In a sprung suction mount, this piece ends the plunger's outward travel, carries the hanging load and guides the plunger's rear. Heights are from the barrel's upper end face.

- Barrel: ø5 hole from 0 to -2 mm, greased brass.
- Spring below the hole: ø5.2 inside.
- Plunger's end face: at -12.2 mm when the stop is reached. It has a ø4.03 register 2 mm deep, then M4 x 0.7 to 8.2 mm below the face.
- Travel: 4 mm upward from the stop.
- Nuts of M10 x 1 (8.9 mm inside the thread) must pass over the head, which may stand 3 mm high.
- Pull 42 N; tightened to 0.7 N m with an 8 mm spanner; must never work loose.
- Hexagon bar comes in inch sizes only.
- 20,000 wanted each year.

One turned piece does all three jobs. It starts as 5/16 inch stainless hexagon, 7.94 mm across flats, so the head needs no milling. The bar's corners measure 9.2 mm and would catch the nuts; they are trimmed to ø8.8. The head is 2.5 mm high.

The stem is ø4.92, which leaves 0.08 mm of play in the barrel and 0.14 a side inside the spring. It is 12.2 mm long, so its shoulder lands on the plunger just as the head meets the barrel.

The M4 stud is 7 mm long. Its first 2 mm are plain and sit in the register, which centres the stem. The thread runs out on that plain part, with no undercut to weaken it: 0.7 N m pulls about 875 N through the thread's stress area of 8.8 mm², or 100 MPa. Stem, shoulder and stud are cut in one chucking, so they run true. Thread locker holds it.

The part in build123d (millimetres):

```python
"""Stop screw. The head meets the barrel at z = 0; the stem's shoulder bears on the plunger."""

import math
from build123d import *

M4 = (4, 0.7)
CROWN = 30  # cone that trims the corners of a hexagon
CROWN_START = 0.95  # of the size across flats
HEXAGON_BAR = 25.4 * 5 / 16  # stock that takes an 8 mm spanner
WASHER_T = 1.6
SPIGOT_L = WASHER_T
BLOCK_H = 11.6
SHAFT_L = 9.8
SLIDE_PLAY = 0.08  # off the shaft and the stop screw's stem
BUFFER = 4
GUIDE_L = 18
STEM_D = 5
BLOCK_TOP = SPIGOT_L + BLOCK_H
SHAFT_TOP = BLOCK_TOP + SHAFT_L
GUIDE_Z = BLOCK_TOP + BUFFER
GUIDE_TOP = GUIDE_Z + GUIDE_L
STOP_AF, STOP_CORNERS, STOP_H = HEXAGON_BAR, 8.8, 2.5  # the thin nuts pass over its corners
STOP_STUD_L = 7
STEM_L = GUIDE_TOP - SHAFT_TOP


def lead(thread):
    """Chamfer at the start of a male thread, to below its root."""
    return 0.7 * thread[1]


def crown(across, outside):
    """Radius at which the cone on a hexagon starts, and its height at the diameter outside."""
    start = CROWN_START * across / 2
    return start, (outside / 2 - start) * math.tan(math.radians(CROWN))


def half_section(*points):
    """A closed outline of (radius, z), to revolve."""
    with BuildSketch(Plane.XZ) as sketch:
        Polygon(*points, align=None)
    return sketch.sketch


def flats(across, z, turn=0):
    """What is cut away round a hexagon."""
    with BuildSketch(Plane.XY.offset(z)) as sketch:
        Circle(across)
        RegularPolygon(across / 2, 6, major_radius=False, rotation=turn, mode=Mode.SUBTRACT)
    return sketch.sketch


r, tip, stem, outside, end = M4[0] / 2, lead(M4), (STEM_D - SLIDE_PLAY) / 2, STOP_CORNERS / 2, -STEM_L - STOP_STUD_L
start, drop = crown(STOP_AF, STOP_CORNERS)
with BuildPart() as screw:
    revolve(half_section(
        (0, end), (r - tip, end), (r, end + tip), (r, -STEM_L), (stem, -STEM_L), (stem, 0),
        (start, 0), (outside, drop), (outside, STOP_H - drop), (start, STOP_H), (0, STOP_H)), Axis.Z)
    extrude(flats(STOP_AF, 0), STOP_H, mode=Mode.SUBTRACT)

result = screw.part
```
